Design the pin for a chain sheave at the top of a forklift mast. The chain runs up one side and down the other with 8.3 kN in each run, so the sheave pulls down with 16.6 kN.

Two steel hangers hold the pin. Each is 12 mm thick with a 30.3 mm hole, and there are 35 mm between them. Between them the sheave turns on a bearing of 30 mm bore and 24 mm width, with a 5 mm ring at each side. The pin itself doesn't need to turn.

It goes in from the middle of the mast. On the far side an upright stands 14 mm beyond the hanger's outer face. A fitter must be able to take the pin out with hand tools. It works indoors, and we need 300 a year.

Taking the whole 16.6 kN at mid-span between hanger centres 47 mm apart, the bending moment is 8.3 kN × 23.5 mm = 195 N m. A 30 mm pin has a modulus of about 2,640 mm³, so the stress is 74 MPa. Quenched and tempered 42CrMo4 carries that many times over, and its harder surface resists being dented by the hangers' edges.

I turn it from bar with a head 38 mm across and 4 mm thick, which stops it on the side where it goes in. The shank is 29.96 mm, so it slides through the bearing by hand. The hangers and gap take 59 mm; a groove for a standard 30 mm circlip starts at 59.6 mm and leaves 0.6 mm of end play.

The pin ends 65 mm under its head, only 6 mm beyond the hanger, so the upright is clear by 8 mm. The end is chamfered to find the far hole. Zinc plating keeps rust from locking it in.

The part in CadQuery (millimetres):

```python
"""Sheave pin."""

import cadquery as cq

LEAD_IN = 1
SHEAVE_GAP = 35
HANGER_T = 12
SHEAVE_BEARING = (30, 62, 24)
PIN_END_PLAY = 0.6


def section(*corners):
    """Half a turned section, as (diameter, z)."""
    return cq.Workplane("XZ").polyline([(d / 2, z) for d, z in corners]).close()


CIRCLIPS = {25: (23.9, 31, 1.2), 30: (28.6, 35.6, 1.5), 55: (52, 62.8, 2)}  # DIN 471: groove, outside, thickness
size = SHEAVE_BEARING[0]
grip = SHEAVE_GAP + 2 * HANGER_T
play = 0.04

groove, _, t = CIRCLIPS[size]
d, far = size - play, grip + PIN_END_PLAY
pin = section(
    (0, 4),
    (size + 7, 4),
    (size + 8, 3.5),
    (size + 8, 0),
    (d, 0),
    (d, -far),
    (groove, -far),
    (groove, -far - t - 0.1),
    (d, -far - t - 0.1),
    (d, -grip - 5),
    (d - 2 * LEAD_IN, -grip - 5 - LEAD_IN),
    (0, -grip - 5 - LEAD_IN),
).revolve(360, (0, 0, 0), (0, 1, 0))

result = pin
```
